The last gear of a cleaning pad's drive runs slowly in grease at up to 60 °C and passes 1.3 N m to its shaft, 1.8 at peak, for 400 hours. Its mate is an acetal pinion of 12 teeth, module 0.8, 20° and profile shift +0.3, drafted 0.5° so that it grows away from the glass, on an axis 28 mm away and at z 26.5 to 36.5 from the glass; the ratio is 58 to 12. The steel shaft has a 10 mm collar, round up to z 27.7 and with four flats 8.4 mm apart above, and ball bearings end at z 26 and begin at z 36.5, in a housing of 49 mm bore; 60,000 gears a year are needed.

At 1.3 N m the teeth carry 1300 / 23.2 = 56 N. Unfilled PA6 runs well against acetal and moulds to shape. The teeth are 9 mm wide with 0.4 mm root radii, and the estimated root stress of about 28 MPa is near the limit for warm nylon, so life needs a test.

A profile shift of −0.3 matches the pinion's and keeps the 28 mm centres. The flanks have 0.5° of draft opposite to the pinion's, so the pair bears across the whole face.

The body is cored from both sides to a 2 mm web with six ribs, which keeps the section even and the gear round as it cools. It is gated at the hub for the same reason. The bore is up to 0.1 mm tight on the collar's flats. A counterbore below clears the round part, so the gear seats on the shoulder at z 27.7, and the hub ends 0.5 mm short of the upper bearing.

The model, in CadQuery:

```python
"""Output gear."""

from math import acos, cos, degrees, hypot, pi, radians, sin, tan
import cadquery as cq

DRAFT = 0.7
SPUR_M, PINION_TEETH, GEAR_TEETH, SHIFT, SPUR_PLAY, ROOT_R, TOOTH_DRAFT = 0.8, 12, 58, 0.3, 0.1, 0.4, 0.5
IDLER_ANGLE = -57
GEAR_Z = 26.7
GEAR_W = 9
GEAR_SEAT_Z = 27.7
GEAR_HUB_TOP = 36
COLLAR_D = 10
COLLAR_FLATS = 8.4


def polar(r, angle):
    return r * cos(radians(angle)), r * sin(radians(angle))


def lean(height, draft=DRAFT):
    return height * tan(radians(draft))


def peg(root, tip, d, draft=DRAFT):
    """A drafted boss or core pin along z, d across at its tip."""
    way = 1 if tip > root else -1
    height = abs(tip - root)
    cone = cq.Solid.makeCone(d / 2 + lean(height, draft), d / 2, height, cq.Vector(0, 0, root), cq.Vector(0, 0, way))
    return cq.Workplane(obj=cone)


def rib(root, tip, long, thick, draft=DRAFT):
    """A drafted bar along z, long x thick at its tip."""
    more = 2 * lean(abs(tip - root), draft)
    return (
        cq.Workplane("XY", origin=(0, 0, root))
        .rect(long + more, thick + more)
        .workplane(offset=tip - root)
        .rect(long, thick)
        .loft(ruled=True)
    )


def flatted(root, tip, d, flats, draft=0.5):
    """A drafted core pin with four flats, for a shaft of that section."""
    return peg(root, tip, d, draft).intersect(rib(root, tip, flats, flats, draft))


def gear_outline(module, teeth, shift, play, z, turn=0):
    """Involute teeth of 20 degrees, one centred on +x before the turn; play comes off each tooth's thickness."""
    pitch, angle = module * teeth / 2, radians(20)
    base, root, tip = pitch * cos(angle), pitch - module * (1.25 - shift), pitch + module * (1 + shift)
    step, middle = 360 / teeth, (root + tip) / 2

    def involute(r):
        a = acos(min(base / r, 1))
        return tan(a) - a

    def half(r):
        return degrees((module * (pi / 2 + 2 * shift * tan(angle)) - play) / (2 * pitch) + involute(pitch) - involute(r))

    def at(r, side, k):
        return polar(r, turn + k * step + side * half(r))

    outline = cq.Workplane("XY", origin=(0, 0, z)).moveTo(*at(root, -1, 0))
    for k in range(teeth):
        outline = (
            outline.threePointArc(at(middle, -1, k), at(tip, -1, k))
            .lineTo(*at(tip, 1, k))
            .threePointArc(at(middle, 1, k), at(root, 1, k))
            .lineTo(*at(root, -1, k + 1))
        )
    return outline.close().val()


def spur_teeth(teeth, shift, z, wide, draft, turn=0):
    """Moulded spur teeth with rounded roots, which grow upward by their draft, or shrink where it is negative, as this gear's is. Pinion and gear are drafted opposite ways, and so bear along the whole face."""
    outline = cq.Face.makeFromWires(gear_outline(SPUR_M, teeth, shift, SPUR_PLAY, z, turn))
    roots = [v for v in outline.Vertices() if hypot(v.X, v.Y) < SPUR_M * teeth / 2]
    lower = outline.fillet2D(ROOT_R, roots).outerWire()
    upper = lower.offset2D(lean(wide, draft), "intersection")[0].translate(cq.Vector(0, 0, wide))
    return cq.Workplane(obj=cq.Solid.makeLoft([lower, upper], True))


rim, web = SPUR_M * GEAR_TEETH / 2 - 3.4, GEAR_Z + GEAR_W / 2
phase = IDLER_ANGLE + (IDLER_ANGLE + 270) * PINION_TEETH / GEAR_TEETH + 180 / GEAR_TEETH  # a gap takes the tooth of the pinion, whose axis lies at IDLER_ANGLE from +x and which has one tooth pointing to -y

gear = spur_teeth(GEAR_TEETH, -SHIFT, GEAR_Z, GEAR_W, -TOOTH_DRAFT, phase)

for face, way in ((GEAR_Z, -1), (GEAR_Z + GEAR_W, 1)):  # cored from both faces to a ribbed web
    pocket = peg(face + way, web + way, 2 * rim, 2).cut(peg(web, face + 2 * way, COLLAR_D + 4.2, 2))
    bar = rib(web, face - way * 0.6, rim, 1.3, draft=2).translate((rim / 2 + 2, 0, 0))
    for k in range(6):
        pocket = pocket.cut(bar.rotate((0, 0, 0), (0, 0, 1), 60 * k))
    gear = gear.cut(pocket)

gear = (
    gear.union(peg(GEAR_Z + GEAR_W - 1, GEAR_HUB_TOP, COLLAR_D + 3.6))
    .cut(flatted(GEAR_Z - 1, GEAR_HUB_TOP + 0.1, COLLAR_D - 0.1, COLLAR_FLATS - 0.1, 0.25))
    .cut(peg(GEAR_Z - 1, GEAR_SEAT_Z, COLLAR_D + 0.8))  # takes the round part of the shaft's collar
    .cut(flatted(GEAR_SEAT_Z - 0.1, GEAR_SEAT_Z + 0.4, COLLAR_D - 0.1, COLLAR_FLATS - 0.1, 40))
)

result = gear
```
